- Fixes the right cheek of a robot's plastic nose cover to an upright inside, with no screw visible on the skin.
- Datum: the upright's front face, on the robot's centreline, at the middle height of the nose's scanner slot.
- The upright takes one 4.2 × 16 mm tapping screw, 92 mm to the right, at datum height. It is 18 mm wide.
- The screwdriver comes from the front through the slot, which is 30 mm high and reaches 122 mm to the right.
- The cheek's inner face is flat ABS. At datum height it lies 91 mm ahead at 82 mm to the right, and 31 mm ahead at 130 mm. It leans back by 0.45 mm per mm of height. The skin may be bonded but not drilled.
- Someone tugging at the slot's edge: 150 N forward.
- The cover comes off for service.
- Made 20 times a year.

The part bridges a flat upright and a cheek that slants two ways, and the slot lies in the middle of its reach. So it straddles the slot: two arms, one above and one below, join a common seat. Sintered PA12 gives the compound angles directly.

The seat is 5 mm thick with a 4.5 mm hole, which leaves 11 mm of the tapping screw in the upright. The mouth between the arms is 40 mm high, 5 mm more than the slot on each side, so that neither the scanner's view nor the screwdriver is blocked.

Each arm is a 5 mm web ending in a 3 mm flange that lies flat on the cheek. The whole is 84 mm high and 48 mm wide. The two bonded faces come to about 3,500 mm², so a 150 N tug averages 0.04 MPa in the adhesive. These faces stay unpainted, because the bond would otherwise be only as strong as the paint.

The part in CadQuery (millimetres):

```python
"""Right nose cleat, drawn where it sits in the robot: X forward, Y left, Z up from the floor.

The brief's datum lies at (254, 0, 757)."""

import math
import cadquery as cq

SIDES = (1, -1)  # left, right
CLEAR = {2: 2.4, 3: 3.4, 4: 4.5, 5: 5.5, 6: 6.6, 8: 9, 10: 11, 12: 13.5}  # clearance holes


def tan(degrees):
    return math.tan(math.radians(degrees))


def facet(a, b, c):
    """The face through three corners, counter-clockwise from outside."""
    a, b, c = cq.Vector(*a), cq.Vector(*b), cq.Vector(*c)
    return cq.Plane(origin=a, xDir=b - a, normal=(b - a).cross(c - a))


WALL = 3
DECK_TOP = 633
TOWER_Y = 140
SHOULDER_Z = 1108
NOSE_LEAN = 24
NOSE_FOOT = (480, 0, 595)
NOSE_FLAT = 35
NOSE_DEPTH = 119
SLOT_Z = (742, 772)
NOSE_SEAT_X, NOSE_SCREWS = 254, [(s * 92, sum(SLOT_Z) / 2) for s in SIDES]  # reached through the scanner's slot
NOSE_CLEAT_Y, NOSE_CLEAT_H, NOSE_CLEAT_MOUTH, NOSE_CLEAT_T = (82, 130), 84, 40, 5


def block(x, y, z):
    """A box between three pairs of limits."""
    return cq.Workplane("XY", origin=(x[0], y[0], z[0])).box(
        x[1] - x[0], y[1] - y[0], z[1] - z[0], centered=False
    )


def behind(face, inset):
    """The solid behind this face, moved in by `inset`."""
    return cq.Workplane(face).workplane(offset=-inset).rect(2000, 2000).extrude(-1000)


def nose_x(y, z):
    """Where the nose's skin lies."""
    sweep = max(abs(y) - NOSE_FLAT, 0) / (TOWER_Y - NOSE_FLAT) * NOSE_DEPTH / math.cos(math.radians(NOSE_LEAN))
    return NOSE_FOOT[0] - (z - NOSE_FOOT[2]) * tan(NOSE_LEAN) - sweep


LEFT_CHEEK = facet(*[(nose_x(y, z), y, z) for y, z in ((NOSE_FLAT, DECK_TOP), (TOWER_Y, DECK_TOP), (TOWER_Y, SHOULDER_Z))])


def make_left_nose_cleat():
    """Bonded inside the cheek above and below the scanner's slot; its screw draws the nose back to the upright"""
    z = NOSE_SCREWS[0][1]
    body = block((NOSE_SEAT_X, NOSE_FOOT[0]), NOSE_CLEAT_Y, (z - NOSE_CLEAT_H / 2, z + NOSE_CLEAT_H / 2))
    mouth = block(
        (NOSE_SEAT_X + NOSE_CLEAT_T, NOSE_FOOT[0]),
        NOSE_CLEAT_Y,
        (z - NOSE_CLEAT_MOUTH / 2, z + NOSE_CLEAT_MOUTH / 2),
    )
    webs = cq.Workplane("XY", origin=(0, 0, z)).box(5000, 5000, NOSE_CLEAT_MOUTH + 2 * NOSE_CLEAT_T)
    screw = (
        cq.Workplane("YZ", origin=(NOSE_SEAT_X, 0, 0))
        .pushPoints(NOSE_SCREWS[:1])
        .circle(CLEAR[4] / 2)
        .extrude(NOSE_CLEAT_T)
    )
    return (
        body.intersect(behind(LEFT_CHEEK, WALL))
        .cut(mouth)
        .cut(behind(LEFT_CHEEK, 2 * WALL).cut(webs))
        .cut(screw)
    )


def make_right_nose_cleat():
    return make_left_nose_cleat().mirror("XZ")


result = make_right_nose_cleat()
```
